This housing holds the pan motor and upper bearings of a ship's camera turret, inside a cast pedestal. Heights are from the pedestal's ledge; 0° is right, 90° back.

- Pedestal: bore Ø190 below the ledge, recess Ø216 x 12 above, watertight; twelve Ø5.5 holes on Ø203 from 15°, Ø5 dowel at 0°; Ø16 notch through the ledge at 90°, centred 96 from the axis, for the motor's lead.
- Turning skirt: bore Ø216, from +14 up.
- Steel bearing liner, shrunk in: Ø152.1, -27 to +15.5, lip inward to Ø128.
- Seal cap: spigot Ø151.96 down to +16, flange at +24.5, six M5 on Ø170 from 0°.
- Stator, bonded: Ø169.96, -90 to -40; windings Ø160, 8 longer each end; M5 set screw at 0°, -65; Ø5 lead at 90°, -35, plug under Ø16.
- End shield: face at -102, spigot Ø169.96 x 10, six M4 on Ø179 from 30°, Ø4 dowel at 0°.

Loads: 840 N downward and 1.2 kN sideways from the bearings, 50 N m from the motor. Sixty a year.

Everything here is round and must run true, so it is turned from 6061 tube and anodised. The liner's bore and the flange that centres in the pedestal are cut in one chucking.

The body is Ø188: a 9 mm wall round the stator that still passes the Ø190 bore. The flange is Ø215.85 and carries an O-ring groove. Above it a Ø212 neck runs up inside the turning skirt with 2 mm of gap, so spray has to climb. The wall round the liner is at least 18 mm thick and takes the 1.2 kN easily.

Inside, a 3 mm shoulder stops the stator, and 10 mm of height is left for its windings. The web under the liner is also only 3 mm thick. The 840 N bends it to about 14 MPa (840 x 12 mm over 478 mm of root). The seal cap presses on it too: at 1 kN a screw that adds about 100 MPa, so those six screws get a limited torque.

The part in CadQuery (millimetres):

```python
"""Pan housing. Its origin is on the axis at the end shield's face, 102 below the pedestal's ledge; the named heights count from the deck, with the ledge at 364."""

import math
import cadquery as cq

LARGE_PILOT_PLAY = 0.15
DOWEL_GRIP = 0.03
DOWEL_DEPTH = 7
LEAD_IN = 0.5
HOLE_CHAMFER = 0.3
RING_RAMP = (0.7, 2)
GROOVE_W = 3.15
GROOVE_DEPTH = 2
PITCH = {4: 0.7, 5: 0.8}
CONE_TOP = 364
PEDESTAL_TOP = 376
RECESS_D = 216
CARTRIDGE_CIRCLE = 203
PAN_UPPER = (100, 140, 20)
UPPER_LINER_D = 152
LINER_LIP = 3  # the upper liner is a cup: the seal cap clamps its lip under the outer rings, however warm the housing is
PAN_MOTOR_D, PAN_MOTOR_STACK = 170, 50
WINDING_ROOM = 10
STATOR_SHOULDER = 3
MOTOR_WALL = 9
HOUSING_TOP, HOUSING_NECK_D, UPPER_SHOULDER_D = 388, 212, 128
UPPER_TOP = 380
PAN_STATOR_TOP = 324
SHIELD_FACE = 262
UPPER_BOTTOM = UPPER_TOP - 2 * PAN_UPPER[2]
CAP_CIRCLE = 170
MOTOR_LEAD_HOLE = 16  # the motor's plug passes it
PAN_BODY_D = PAN_MOTOR_D + 2 * MOTOR_WALL
LINER_SEAT = UPPER_BOTTOM - LINER_LIP
SHIELD_CIRCLE = PAN_MOTOR_D + MOTOR_WALL


def level(z):
    return cq.Workplane("XY", origin=(0, 0, z))


def bores(places, depth, d, drill_d, tip=0):
    """Chamfered holes that run depth along the workplane's normal (against it, if negative); a blind one is drilled deeper by tip."""
    way = math.copysign(1, depth)
    r, core = d / 2, drill_d / 2
    points = [(0, 0), (r + HOLE_CHAMFER, 0), (r, way * HOLE_CHAMFER), (r, depth)]
    if tip:
        end = depth + way * tip
        point = core / math.tan(math.radians(59))
        points += [(core, depth), (core, end), (0, end + way * point)]
    else:
        points += [(0, depth)]
    shape = cq.Workplane("XZ").polyline(points).close().revolve(360, (0, 0), (0, 1)).val()
    return places.eachpoint(lambda place: shape.moved(place), True)


def tapped(places, depth, m, blind=True):
    return bores(places, depth, m, round(m - PITCH[m], 1), 2.5 * PITCH[m] if blind else 0)


def pressed(places, d):
    """The holes into which dowels are pressed, along the face's normal."""
    d -= DOWEL_GRIP
    return bores(places, DOWEL_DEPTH, d, round(d - 0.2, 1), 1)


body_r, neck_r = PAN_BODY_D / 2, HOUSING_NECK_D / 2
pilot_r = (RECESS_D - LARGE_PILOT_PLAY) / 2
stator_r = PAN_MOTOR_D / 2
winding_r = stator_r - STATOR_SHOULDER
winding_top = PAN_STATOR_TOP + WINDING_ROOM
shoulder_r, liner_r = UPPER_SHOULDER_D / 2, UPPER_LINER_D / 2

# The O-ring groove in the middle of a spigot.
groove_r = pilot_r - GROOVE_DEPTH
groove_low = (CONE_TOP + PEDESTAL_TOP - GROOVE_W) / 2
groove_high = groove_low + GROOVE_W

outside = [
    (body_r - LEAD_IN, SHIELD_FACE),
    (body_r, SHIELD_FACE + LEAD_IN),
    (body_r, CONE_TOP),
    (pilot_r - LEAD_IN, CONE_TOP),
    (pilot_r, CONE_TOP + LEAD_IN),
    (pilot_r, groove_low),
    (groove_r, groove_low),
    (groove_r, groove_high),
    (pilot_r, groove_high),
    (pilot_r, PEDESTAL_TOP - LEAD_IN),
    (pilot_r - LEAD_IN, PEDESTAL_TOP),
    (neck_r, PEDESTAL_TOP),
    (neck_r, HOUSING_TOP - LEAD_IN),
    (neck_r - LEAD_IN, HOUSING_TOP),
]
inside = [
    (liner_r + RING_RAMP[0], HOUSING_TOP),
    (liner_r, HOUSING_TOP - RING_RAMP[1]),
    (liner_r, LINER_SEAT),
    (shoulder_r + LEAD_IN, LINER_SEAT),
    (shoulder_r, LINER_SEAT - LEAD_IN),
    (shoulder_r, winding_top + LEAD_IN),
    (shoulder_r + LEAD_IN, winding_top),
    (winding_r, winding_top),
    (winding_r, PAN_STATOR_TOP + LEAD_IN),
    (winding_r + LEAD_IN, PAN_STATOR_TOP),
    (stator_r, PAN_STATOR_TOP),
    (stator_r, SHIELD_FACE + LEAD_IN),
    (stator_r + LEAD_IN, SHIELD_FACE),
]
housing = cq.Workplane("XZ").polyline(outside + inside).close().revolve(360, (0, 0), (0, 1))

cap_taps = tapped(level(HOUSING_TOP).polarArray(CAP_CIRCLE / 2, 0, 360, 6), -10, 5)
cartridge_taps = tapped(level(CONE_TOP).polarArray(CARTRIDGE_CIRCLE / 2, 15, 360, 12), 12.5, 5)
cartridge_dowel_hole = pressed(level(CONE_TOP).pushPoints([(CARTRIDGE_CIRCLE / 2, 0)]), 5)
shield_taps = tapped(level(SHIELD_FACE).polarArray(SHIELD_CIRCLE / 2, 30, 360, 6), 11.5, 4)
shield_dowel_seat = pressed(level(SHIELD_FACE).pushPoints([(SHIELD_CIRCLE / 2, 0)]), 4)

# The radial hole on the +x side for the screw that keys a stator.
set_screw_face = cq.Workplane("YZ", origin=(body_r, 0, PAN_STATOR_TOP - PAN_MOTOR_STACK / 2))
pan_set_hole = tapped(set_screw_face.pushPoints([(0, 0)]), -MOTOR_WALL - 1, 5, blind=False)

pan_motor_lead = (
    cq.Workplane("XZ", origin=(0, body_r, PAN_STATOR_TOP + 1))
    .circle(MOTOR_LEAD_HOLE / 2)
    .extrude(MOTOR_WALL + 2 * STATOR_SHOULDER)
)

result = (
    housing
    .cut(cap_taps)
    .cut(cartridge_taps)
    .cut(cartridge_dowel_hole)
    .cut(shield_taps)
    .cut(shield_dowel_seat)
    .cut(pan_set_hole)
    .cut(pan_motor_lead)
    .translate((0, 0, -SHIELD_FACE))
)
```
